Inner wall of a fixed groove that brakes a blow mould as it swings open on a turning wheel. Datum: the wheel's axis.

- It sits on a flat steel plate that spans 490 to 792 mm radius and starts at 28 degrees.
- The follower is a roller 62 mm in diameter on the mould's lever. Its face runs from 3 to 32 mm above the plate, and the lever passes at 33 mm.
- The roller's centre runs at 673 mm radius while the mould is shut. It moves in to 608 mm while the station turns from 53 to 85 degrees.
- An outer wall pushes the roller inward; this one catches it. The next inner wall starts at 83.8 degrees.
- Force: 450 N m on a 135 mm lever, so 3.3 kN.
- Rollers enter at speed, ten a turn at 33 rpm. 20 cams a year.

Ten rollers a turn hit this wall, so the track must resist wear without a heat treatment that would warp a long, curved strip. Wear steel of 450 HB comes hard as plate. It is laser cut, and only the track is milled.

The track is the roller's path moved inward by its radius and a little play: 0.3 mm with the mould shut, and 0.6 mm with it open. As the mould opens, the roller thus leans on the outer wall until the mould tries to run ahead. An 8 mm flare at the mouth leads it in.

At 20 mm thick, the cam meets about 16 mm of the roller's face and stays 13 mm below the lever. The back is a plain arc of 540 mm radius. Four countersunk M10 screws on 558 mm hold it, with heads below the lever's path. It ends 1 degree short of the next wall, a gap the roller bridges.

The part in build123d (millimetres):

```python
"""Braking cam. It slows the opening mould"""

import math
from collections import namedtuple
from build123d import *

UP = (0, 0, 1)
DOWN = (0, 0, -1)
LOW = (Align.CENTER, Align.CENTER, Align.MIN)
CUT = Mode.SUBTRACT
Metric = namedtuple("Metric", "pitch clear head socket counterbore")
METRIC = {4: Metric(0.7, 4.5, 7, 3, 8), 5: Metric(0.8, 5.5, 8.5, 4, 10), 6: Metric(1, 6.6, 10, 5, 11), 8: Metric(1.25, 9, 13, 6, 15),
          10: Metric(1.5, 11, 16, 8, 18), 12: Metric(1.75, 13.5, 18, 10, 20), 16: Metric(2, 17.5, 24, 14, 26), 20: Metric(2.5, 22, 30, 17, 33)}
PITCH_R = 870
CRANK_AT = (-206, 100)
CRANK_PIN = (-200, 0)
LEVER_L = 135
CRANK_SWING = -28  # it opens the leading carrier 25 degrees, and the trailing one, past which the bottle leaves, 34
LEVER_ROLLER_D = 62
OPENING = (53, 85)
CLOSING = (91, 121)
GROOVE_ENDS = (31, 141)
CAM_T = 20
CAM_PLAY = 0.6
CAM_PLATE_ENDS = (28, 145)
CAM_RAIL_END = 138
CAM_RAIL_RS = (540, 750)
CAM_RAIL_ANGLES = {1: (41, 58, 75, 91, 108, 125), -1: (35, 50, 65, 79)}


def polar(r, angle, *z):
    return (r * math.cos(math.radians(angle)), r * math.sin(math.radians(angle)), *z)


def bearing_of(a, b):
    """The direction from a to b."""
    return math.degrees(math.atan2(b[1] - a[1], b[0] - a[0]))


def swung(point, centre, angle):
    x, y = polar(math.dist(point, centre), bearing_of(centre, point) + angle)
    return centre[0] + x, centre[1] + y


def eased(angle, start, end):
    """The cams' harmonic law, from 0 to 1."""
    return (1 - math.cos(math.pi * min(max((angle - start) / (end - start), 0), 1))) / 2


def crank_angle(station):
    """Gentler at the shut end, where the carriers move fastest for the crank."""
    return CRANK_SWING * (eased(station, *OPENING) - eased(station, *CLOSING)) ** 1.1


Holes = namedtuple("Holes", "kind d depth way points through pitch sink_d sink", defaults=(True, 0, 0, 0))


def countersunk(m, depth, way, points):
    return Holes("drill", METRIC[m].clear, depth, way, points, sink_d=2.24 * m)  # ISO 10642


def drill(table):
    for h in table:
        with Locations(*[Plane(origin=p, z_dir=h.way) for p in h.points]):
            Cylinder(h.d / 2, h.depth, align=LOW, mode=CUT)
            if h.kind == "tap" and not h.through:
                Cylinder((h.d - h.pitch) / 2, h.depth + 2 * h.pitch, align=LOW, mode=CUT)
            if h.sink:
                Cylinder(h.sink_d / 2, h.sink, align=LOW, mode=CUT)
            elif h.sink_d:
                Cone(h.sink_d / 2, h.d / 2, (h.sink_d - h.d) / 2, align=LOW, mode=CUT)


def groove_flank(station, offset):
    """A point of a flank of the groove: beside the roller of a station that stands at this angle."""
    def roller(angle):
        x, y = swung((CRANK_AT[0] + LEVER_L, CRANK_AT[1]), CRANK_AT, bearing_of(CRANK_AT, CRANK_PIN) + crank_angle(angle))
        return swung((PITCH_R + x, y), (0, 0), angle)

    x, y = roller(station)
    offset += CAM_PLAY / 2 * (1 - crank_angle(station) / CRANK_SWING)  # a shut mould rests on its parting faces, with the roller clear of both walls
    return swung((x + offset, y), (x, y), bearing_of(roller(station - 0.001), roller(station + 0.001)) - 90)


CAM_RAIL_BOLTS = {side: countersunk(10, CAM_T, DOWN, [polar(r - side * 18, a, CAM_T) for a in CAM_RAIL_ANGLES[side]]) for side, r in zip((-1, 1), CAM_RAIL_RS)}
Rail = namedtuple("Rail", "side marks flare start")
OPENING_CAM = Rail(1, (GROOVE_ENDS[0], GROOVE_ENDS[0] + 5, *OPENING, *CLOSING, GROOVE_ENDS[1]), 8, CAM_PLATE_ENDS[0])
BRAKING_CAM = Rail(-1, OPENING_CAM.marks[:4], 8, CAM_PLATE_ENDS[0])
CLOSING_CAM = Rail(-1, (OPENING[1] + 1, CLOSING[0] - 2, *CLOSING, CAM_RAIL_END - 2), 2, OPENING[1] - 1.2)


def rail_track(rail, steps=28):
    """Its mouth, and then arcs and curves in turn, each as a list of points."""
    offset, (mouth, *marks) = rail.side * LEVER_ROLLER_D / 2 - CAM_PLAY * (rail.side < 0), rail.marks
    return [[groove_flank(mouth, offset + rail.side * rail.flare), groove_flank(marks[0], offset)],
            *[[groove_flank(a + (b - a) * k / steps, offset) for k in range(steps + 1)] for a, b in zip(marks, marks[1:])]]


def cam_rail(rail, end):
    mouth, *runs = rail_track(rail)
    back = [polar(CAM_RAIL_RS[rail.side > 0], a) for a in (end, (rail.start + end) / 2, rail.start)]
    with BuildSketch(mode=Mode.PRIVATE) as face:
        with BuildLine():
            Polyline(back[-1], *mouth)
            for k, points in enumerate(runs):
                Spline(*points) if k % 2 else ThreePointArc(*points[::14])
            Line(runs[-1][-1], back[0])
            ThreePointArc(*back)
        make_face()
    extrude(face.sketch, CAM_T, dir=UP)


with BuildPart() as cam:
    cam_rail(BRAKING_CAM, CLOSING_CAM.start - 1)
    drill([CAM_RAIL_BOLTS[-1]])

result = cam.part
```
